Four small wagons make up most of a toy train, and each is built round its floor: 8,000 a year. Distances run from the floor's middle. Two side plates, 3 mm thick and 74 mm long, have inner faces at 21 mm and three openings each, 11.92 × 2.92 mm to grip 12 × 3 mm tabs, at a pitch of 25 mm. End walls 3 mm thick stand on the floor at 31 mm ahead and behind, each with a foot 12 mm wide that passes down through it. The upright 2 mm wire of the hook in front stands 40.5 mm ahead; the wagon must drop over it, swing and be towed by it. Two axles turn below, their tops 0.75 mm under the floor. The floor carries 10 g of figures, may be pressed by a hand with 50 N, and passes on a 30 N tug.

The floor joins everything else in the wagon, so it carries the tabs: three on each side, 12 mm long, through the full thickness of the side plates. It is laser-cut from 3 mm plywood. Flat faces keep it clear of the axles, and two tight slots hold the end walls.

For the coupling, a tongue 10 mm wide runs forward to a 3.5 mm eye at 40.5 mm. The loose eye lets the wagon swing and pitch on the 2 mm wire. It leaves 3.25 mm of wood on each side, so a 30 N tug gives 30 / (2 × 3.25 × 3) = 1.5 MPa.

A 25 mm round opening in the middle takes out 1.5 cm³ of wood. Beside it and the two wall slots, 43 mm of the floor's length still spans the 42 mm between the sides. A 50 N press there bends it with 525 N mm, or about 8 MPa, which plywood carries easily.

CAD program (FreeCAD, mm):

```python
"""Wagon floor."""

import FreeCAD as App
import Part
from FreeCAD import Vector

T = 3  # sheet; the slots are cut to each batch's measured thickness
GRIP = 0.08  # a slot is this much under its tab
LEAD_IN = 0.4  # chamfer on the tabs' corners
TAB = 12
INSIDE = 21  # from the middle to a side's inner face, on every vehicle
OUTSIDE = INSIDE + T
WHEEL_D = 25
WAGON_L = 74
WAGON_TAB_PITCH = 25
WALL_X = 31
EYE_X = 40.5
EYE_D = 3.5
TONGUE_W = 10


def tenon(width, height):
    """A tab's rectangle, its corners chamfered to lead it in."""
    x, y = width / 2, height / 2
    points = [
        Vector(-x + LEAD_IN, -y, 0),
        Vector(x - LEAD_IN, -y, 0),
        Vector(x, -y + LEAD_IN, 0),
        Vector(x, y - LEAD_IN, 0),
        Vector(x - LEAD_IN, y, 0),
        Vector(-x + LEAD_IN, y, 0),
        Vector(-x, y - LEAD_IN, 0),
        Vector(-x, -y + LEAD_IN, 0),
    ]
    return Part.Face(Part.makePolygon(points + points[:1]))


opening = WHEEL_D

floor = Part.makeBox(WAGON_L, 2 * INSIDE, T, Vector(-WAGON_L / 2, -INSIDE, 0))

tab = tenon(TAB, 2 * OUTSIDE).extrude(Vector(0, 0, T))
tabs = [tab.translated(Vector(i * WAGON_TAB_PITCH, 0, 0)) for i in (-1, 0, 1)]

r = TONGUE_W / 2
a = Vector(WAGON_L / 2, -r, 0)
b = Vector(EYE_X, -r, 0)
c = Vector(EYE_X, r, 0)
d = Vector(WAGON_L / 2, r, 0)
outline = Part.Wire([
    Part.LineSegment(a, b).toShape(),
    Part.Arc(b, Vector(EYE_X + r, 0, 0), c).toShape(),
    Part.LineSegment(c, d).toShape(),
    Part.LineSegment(d, a).toShape(),
])
tongue = Part.Face(outline).extrude(Vector(0, 0, T))

floor = floor.multiFuse(tabs + [tongue]).removeSplitter()

floor = floor.cut(Part.makeCylinder(EYE_D / 2, T, Vector(EYE_X, 0, 0)))
for x in (-WALL_X, WALL_X):
    corner = Vector(x - (T - GRIP) / 2, -(TAB - GRIP) / 2, 0)
    floor = floor.cut(Part.makeBox(T - GRIP, TAB - GRIP, T, corner))
if opening:
    floor = floor.cut(Part.makeCylinder(opening / 2, T))

result = floor
Part.show(result)
```
